- Job: one of two hinged handles of a hand cutter. It turns on a centre rivet and drives a jaw's tail through a second rivet.
- Datum: centre rivet axis; x along the handle, z outward to the palm.
- Other handle: its two ears, 8.3 mm in radius and 10.7 mm across the outside, turn between this handle's ears.
- Centre rivet: 4.95 mm shank, 4.3 mm end set in the rear wall.
- Tail rivet at (15.35, 6.05): 3.95 mm shank, 3.3 mm end set in the rear wall. The tail is 7.5 mm thick.
- The tail's heel must be stopped at x = 10, z = 12.8.
- A spring leg presses outward inside the handle.
- Shut, x lies 11.6° off the tool's centre line; nothing may reach 30 mm from that line.
- Load: 300 N squeeze at x = 65, giving 1,410 N at the tail rivet.
- Sweaty hands. Two handles and a head share 150 g.
- 12,000 a year, hardened once at most.

A channel suits this job: it is light, it takes the tail and the spring inside, and its two walls become the ears. I press it from 1.5 mm C45 sheet, harden it after forming, hone the holes and paint it black.

The walls are 7.7 mm apart at the tail, 0.1 mm clear on each side. The ears step outward by 1.6 mm, one sheet plus 0.1 mm, to lie over the other pair. The step starts 8.5 mm from the centre rivet, just beyond the 8.3 mm ears it must clear.

The back stops at x = 10, where its end face catches the heel. The corner below has a 2 mm radius, because the section drops there from a channel to two plates.

Toward the hand the channel widens to 12.5 mm with 5 mm rounded edges. From x = 64 the back curves inward at 42 mm radius; left straight, its end would stand about 32 mm from the centre line. Embossing 0.2 mm high gives damp fingers some hold.

CAD program (build123d, mm):

```python
"""Outer handle."""

from functools import cache
from math import atan, cos, degrees, sin
from build123d import *

TAIL_T = 7.5
SHEET, SIDE_PLAY = 1.5, 0.1
LEVER, LEVER_ANGLE = 16.5, 21.5  # centre rivet to tail rivet
BACK_Z, MOUTH_X, MOUTH_Z, MOUTH_R = 13.5, 10, 10.7, 2  # the back ends at the mouth, where the tail goes in
FRONT_W, FRONT_R = TAIL_T + 2 * (SIDE_PLAY + SHEET), 3.2
GRIP_W, GRIP_R = 12.5, 5
WIDEN_X, CURVE_X, CURVE_R, CURVE_ANGLE = 22, 64, 42, 55
EAR_R, EAR_ANGLE = 8.3, 115
RIM = [(8, 0.7), (19, 0.7), (41, 3), (62, 5.3), (77, 4.3), (87, 2), (93, 1.8)]  # the channel's open edge
JOGGLE, JOGGLE_AT, JOGGLE_L = SHEET + SIDE_PLAY, 8.5, 4  # the outer ears' step
RINGS, RING_X, RING_PITCH = 8, 31.5, 6.8
RING_D = 3.2
FLANK_IN, FLANK_SQUASH = 1.3, 0.6  # the side rows lie on the round of the back, and look narrower from above
DASH_L, BAR_L, CROSS_L = 2, 1.2, 3
RIDGE_W, RIDGE_H = 0.6, 0.2  # embossed, with a like dent inside the channel
CENTRE_HOLE = 5
TAIL_HOLE = 4
RIVET_STEP = 0.7  # a tenon's hole is so much smaller


def polar(length, angle):
    return Vector(length, 0).rotate(Axis.Z, angle)


HANDLE_EYE = polar(LEVER, LEVER_ANGLE)
EARS_W = FRONT_W + 2 * JOGGLE


def width_at(x):
    """Outside width of a handle."""
    return FRONT_W + (GRIP_W - FRONT_W) * min(max((x - WIDEN_X) / (CURVE_X - WIDEN_X), 0), 1)


def channel_section(x, width, radius, inset):
    with BuildSketch(Plane.YZ.offset(x)) as section:
        with Locations((0, BACK_Z - inset)):
            Rectangle(width - 2 * inset, 2 * BACK_Z - inset, align=(Align.CENTER, Align.MAX))
        fillet(section.vertices().group_by(Axis.Y)[-1], radius - inset)
    return section.sketch.face()


def channel(inset, stepped=False):
    """All that lies within a handle's outer face, moved in by inset, before the rim is trimmed."""
    front, grip = channel_section(WIDEN_X, FRONT_W, FRONT_R, inset), channel_section(CURVE_X, GRIP_W, GRIP_R, inset)
    with BuildPart() as body:
        extrude(front, WIDEN_X + 2 * EAR_R, dir=(-1, 0, 0))
        loft([front, grip], ruled=True)
        revolve(grip, Axis((CURVE_X, 0, BACK_Z - CURVE_R), (0, 1, 0)), CURVE_ANGLE)
        if stepped:
            # The joggle lies square to the line between the rivets
            turn = 2 * atan(JOGGLE / JOGGLE_L)
            radius, half = JOGGLE_L / 2 / sin(turn), FRONT_W / 2 - inset
            convex = radius + SHEET / 2 - inset
            knee = (JOGGLE_AT + convex * sin(turn), half + JOGGLE - convex * (1 - cos(turn)))
            with BuildSketch(Plane.XY.rotated((0, -LEVER_ANGLE, 0))):
                with BuildLine():
                    Polyline((-3 * EAR_R, 0), (-3 * EAR_R, half + JOGGLE), (JOGGLE_AT, half + JOGGLE))
                    TangentArc((JOGGLE_AT, half + JOGGLE), knee, tangent=(1, 0))
                    TangentArc((JOGGLE_AT + JOGGLE_L, half), knee, tangent=(-1, 0))
                    Line((JOGGLE_AT + JOGGLE_L, half), (JOGGLE_AT + JOGGLE_L, 0))
                    mirror(about=Plane.XZ)
                make_face()
            ears = extrude(amount=3 * BACK_Z, both=True, mode=Mode.PRIVATE)
            with BuildPart():
                extrude(channel_section(WIDEN_X, EARS_W + SHEET, FRONT_R, inset), WIDEN_X + 2 * EAR_R, dir=(-1, 0, 0))
                add(ears, mode=Mode.INTERSECT)
    return body.part


@cache
def grip_pattern(inset):
    """Three rows of rings, with dashes between them and a cross in each cell, raised on the outer face or on one that lies inset within it."""
    narrow = 1 - 2 * inset / GRIP_W
    with BuildPart() as pattern:
        with BuildSketch():
            for i in range(2 * RINGS - 1):
                x = RING_X + i * RING_PITCH / 2
                flank = narrow * (width_at(x) / 2 - FLANK_IN)
                for y, across in ((0, narrow), (flank, narrow * FLANK_SQUASH), (-flank, narrow * FLANK_SQUASH)):
                    with Locations((x, y)):
                        if i % 2:
                            Rectangle(DASH_L, across * RIDGE_W)
                        else:
                            Ellipse(RING_D / 2, across * RING_D / 2)
                            Ellipse(RING_D / 2 - RIDGE_W, across * (RING_D / 2 - RIDGE_W), mode=Mode.SUBTRACT)
                with Locations(*[(x, side * (flank + narrow * RIDGE_W) / 2) for side in (1, -1)]):
                    if i % 2:
                        for way in (1, -1):
                            Rectangle(CROSS_L, narrow * RIDGE_W, rotation=way * degrees(atan(narrow)))
                    else:
                        Rectangle(RIDGE_W, narrow * BAR_L)
        extrude(amount=2 * BACK_Z)
        add(channel(inset - RIDGE_H), mode=Mode.INTERSECT)
    return pattern.part


def handle_outline():
    with BuildSketch() as outline:
        with BuildLine():
            brow = polar(EAR_R, EAR_ANGLE)
            TangentArc(brow, (MOUTH_X, MOUTH_Z), tangent=polar(1, EAR_ANGLE - 90))
            Polyline((MOUTH_X, MOUTH_Z), (MOUTH_X, 2 * BACK_Z), (RIM[-1][0], 2 * BACK_Z), RIM[-1])
            Spline(RIM)
            Polyline(RIM[0], (0, 0), brow)
        make_face()
        Circle(EAR_R)
        fillet([outline.vertices().sort_by_distance(p)[0] for p in (RIM[0], RIM[-1])], SHEET)
        fillet(outline.vertices().sort_by_distance((MOUTH_X, MOUTH_Z))[0], MOUTH_R)
    return outline.sketch


def handle_holes(stepped):
    """X, Z, width across, and the hole in the wall at -Y and at +Y; a rivet's tenon lies in the rear wall."""
    eye = (HANDLE_EYE.X, HANDLE_EYE.Y, FRONT_W)
    if stepped:
        return [(0, 0, EARS_W, CENTRE_HOLE, CENTRE_HOLE - RIVET_STEP), (*eye, TAIL_HOLE, TAIL_HOLE - RIVET_STEP)]
    return [(0, 0, FRONT_W, CENTRE_HOLE, CENTRE_HOLE), (*eye, TAIL_HOLE - RIVET_STEP, TAIL_HOLE)]


stepped = True

with BuildPart() as part:
    add(channel(0, stepped))
    add(grip_pattern(0))
    add(channel(SHEET, stepped), mode=Mode.SUBTRACT)
    add(grip_pattern(SHEET), mode=Mode.SUBTRACT)
    extrude(Plane.XZ * handle_outline(), GRIP_W, both=True, mode=Mode.INTERSECT)
    for x, z, width, *holes in handle_holes(stepped):
        for way, d in zip((1, -1), holes):
            with BuildSketch(Plane.XZ), Locations((x, z)):
                Circle(d / 2)
            extrude(amount=way * width, mode=Mode.SUBTRACT)

result = part.part
```
